Squeezed by the fingers under a valve lever's grip, this part draws back a spring-loaded latch. All positions count from its pivot, a 4 mm pin whose ridged end is up to 4.25 mm thick and must pass through: the lever leaves a slot 24.5 mm wide at its tightest; the latch's tail, 15 mm wide, lies 6 to 17 mm below the pivot and ends 5 mm outward of it at rest; a 4 mm link pin through the tail must move it 5.8 mm outward against 41 N, rising to 61 N. The lever's stop rib is 55 mm outward and 1.6 mm below. Fingers should need no more than 25 N at their middle, though a hard squeeze can reach 150 N; 8,000 a year.

A link pin 12 mm below the pivot, swinging 14° to each side, moves the latch 2 × 12 × sin 14° = 5.8 mm. The fingers push about 50 mm from the pivot, so the drawn spring asks 61 × 11.6/50 = 14 N of them, without friction.

I mould the part in ABS as a channel, open upward: two 4 mm cheeks, 24 mm over both, leave just under 16 mm between them for the latch's tail, and a 3 mm floor joins them where the fingers press, curved to 104 mm radius. The mould's halves form the cheeks and both holes, and a slide forms the channel.

The pivot hole is about 4.5 mm in the cheeks, so the pin's ridges pass and the trigger still turns freely. The link hole is 3.95 mm and grips its pin. The straight upper edge slopes 37° at rest and 9° after the 28° swing, where it meets the stop rib and passes a hard squeeze into the lever.

CAD program (OpenSCAD, mm):

```openscad
// Trigger. Its origin is on the pivot.

$fn = 96;

RIB_DRAFT = 0.6;
PLAY = 0.3;
PRESS_FIT = 0.05;
REACH = 300;
EDGE_R = 2.5;
PIN_D = 4;
TRIGGER_W = 24;
TRIGGER_EYE_R = 7;
FINGER_R = 104;
BACK_SLOPE = 37;
PIP_AT = 61;
PIP_R = 1.5;
TRIGGER_TIP = [[-69, -64], [-63, -64]];
TRIGGER_HEEL = [[0, -31.5], [0.5, -29], [13, -22]];
TRIGGER_WALL = 3;
CHEEK = 4;
TRIGGER_BACK = 90;
LINK_ARM = 12;
SWING = 28;
LINK_X = LINK_ARM * sin(SWING / 2);
LINK_Z = -LINK_ARM * cos(SWING / 2);
eps = 0.01;

function polar(r, angle) = [r * cos(angle), r * sin(angle)];
function lean(height, angle) = height * tan(angle);
function unit(v) = v / norm(v);
function heading(v) = atan2(v.y, v.x);

// The center of the short arc that bulges to the left of the way from start to end.
function arc_center(start, end, r) =
    let (way = end - start, chord = norm(way))
    (start + end) / 2 + [way.y, -way.x] / chord * sqrt(r * r - chord * chord / 4);

// Points along an arc; first = 1 leaves out its starting point.
function arc(center, r, from, to, first = 0) =
    let (steps = $fn / 2)
    [for (i = [first : steps]) center + polar(r, from + (to - from) * i / steps)];

// The corner p between a and b, with both of its edges moved d to the left.
function corner(a, p, b, d) =
    let (u = unit(p - a), v = unit(b - p))
    p + d * [-u.y - v.y, u.x + v.x] / (1 + u * v);

// A counterclockwise outline with all its edges moved inward by d.
function inset(points, d) =
    let (n = len(points))
    [for (i = [0 : n - 1])
        corner(points[(i + n - 1) % n], points[i], points[(i + 1) % n], d)];

// An outline in the XZ plane, extruded both ways and narrowing by the draft.
module drafted(points, height, draft = RIB_DRAFT) {
    n = len(points);
    ends = inset(points, lean(height, draft));
    rotate([90, 0, 0])
        polyhedron(
            points = concat(
                [for (p = ends) [p.x, p.y, -height]],
                [for (p = points) [p.x, p.y, 0]],
                [for (p = ends) [p.x, p.y, height]]
            ),
            faces = concat(
                [[for (i = [0 : n - 1]) i]],
                [[for (i = [n - 1 : -1 : 0]) 2 * n + i]],
                [for (k = [0, n], i = [0 : n - 1])
                    let (j = (i + 1) % n)
                    [k + i, k + n + i, k + n + j, k + j]]
            ),
            convexity = 6
        );
}

// The two ends of the trigger's straight upper edge.
eye = polar(TRIGGER_EYE_R, 90 + BACK_SLOPE);
tip = eye - polar(TRIGGER_BACK, BACK_SLOPE);

// The hollow between the trigger's cheeks, open upward; its floor ends short of the latch's tail.
module trigger_channel() {
    t = TRIGGER_WALL;
    high = 6 * TRIGGER_EYE_R;
    x1 = TRIGGER_TIP[0].x;
    z1 = TRIGGER_TIP[0].y;
    x3 = TRIGGER_HEEL[0].x;
    z3 = TRIGGER_HEEL[0].y;
    x4 = TRIGGER_HEEL[2].x;
    start = TRIGGER_TIP[1] + [-1, t];
    end = [x3 - 2 * t, z3 + t - 1];
    center = arc_center(start, end, FINGER_R + t);
    low_y = TRIGGER_W / 2 - CHEEK - lean(-z1, RIB_DRAFT);
    high_y = TRIGGER_W / 2 - CHEEK + lean(high, RIB_DRAFT);

    intersection() {
        rotate([90, 0, 0])
            linear_extrude(2 * TRIGGER_W, center = true)
                polygon(concat(
                    arc(center, FINGER_R + t, heading(start - center), heading(end - center)),
                    [
                        [x3 - 2 * t + 1, z3 - 2 * t],
                        [x4 + t, z3 - 2 * t],
                        [x4 + 2 * t, high],
                        [tip.x + t, high],
                        [tip.x + t + 1, tip.y],
                        [x1 + t - 1, z1 + t]
                    ]
                ));
        rotate([90, 0, 90])
            linear_extrude(REACH, center = true)
                polygon([[-low_y, z1], [low_y, z1], [high_y, high], [-high_y, high]]);
    }
}

// the eye, the back and the finger's curve; the side toward the heel ends inside the heel
module side() {
    finger = arc_center(TRIGGER_TIP[1], TRIGGER_HEEL[0], FINGER_R);
    end_angle = heading(TRIGGER_TIP[0] - tip) + 270;

    // centers of the rounded corners
    upper = corner(eye, tip, TRIGGER_TIP[0], EDGE_R);
    lower = corner(tip, TRIGGER_TIP[0], TRIGGER_TIP[1], EDGE_R);
    inner_z = TRIGGER_TIP[1].y + EDGE_R;
    inner = [
        finger.x - sqrt(pow(FINGER_R + EDGE_R, 2) - pow(inner_z - finger.y, 2)),
        inner_z
    ];

    drafted(concat(
        arc([0, 0], TRIGGER_EYE_R, 0, 90 + BACK_SLOPE),
        arc(upper, EDGE_R, 90 + BACK_SLOPE, end_angle),
        arc(lower, EDGE_R, end_angle, 270),
        arc(inner, EDGE_R, 270, heading(finger - inner) + 360),
        arc(finger, FINGER_R, heading(inner - finger), heading(TRIGGER_HEEL[0] - finger), first = 1),
        [2 * TRIGGER_HEEL[1] - TRIGGER_HEEL[0], [5, -20]]
    ), TRIGGER_W / 2);
}

// the heel, running up into the eye
module heel() {
    front = polar(TRIGGER_EYE_R, SWING / 2);
    along = unit(front - TRIGGER_HEEL[2]);
    nearest = front - along * (front * along); // where the front edge passes closest to the pivot

    drafted([
        TRIGGER_HEEL[1] - 0.2 * (TRIGGER_HEEL[2] - TRIGGER_HEEL[1]),
        TRIGGER_HEEL[2],
        nearest,
        polar(TRIGGER_EYE_R - 0.1, 50)
    ], TRIGGER_W / 2);
}

// a pip on each cheek
module pip() {
    pip_at = eye - polar(PIP_AT, BACK_SLOPE);
    drafted(arc(pip_at, PIP_R, 0, 360, first = 1), TRIGGER_W / 2);
}

// clears the pivot pin's ridges
module pivot() {
    drafted(
        arc([0, 0], (PIN_D + PLAY) / 2, 0, 360, first = 1),
        TRIGGER_W / 2 + eps,
        -RIB_DRAFT
    );
}

module link() {
    translate([LINK_X, 0, LINK_Z])
        rotate([90, 0, 0])
            cylinder(h = 2 * TRIGGER_W, d = PIN_D - PRESS_FIT, center = true);
}

difference() {
    union() {
        side();
        heel();
        pip();
    }
    pivot();
    link();
    trigger_channel();
}
```
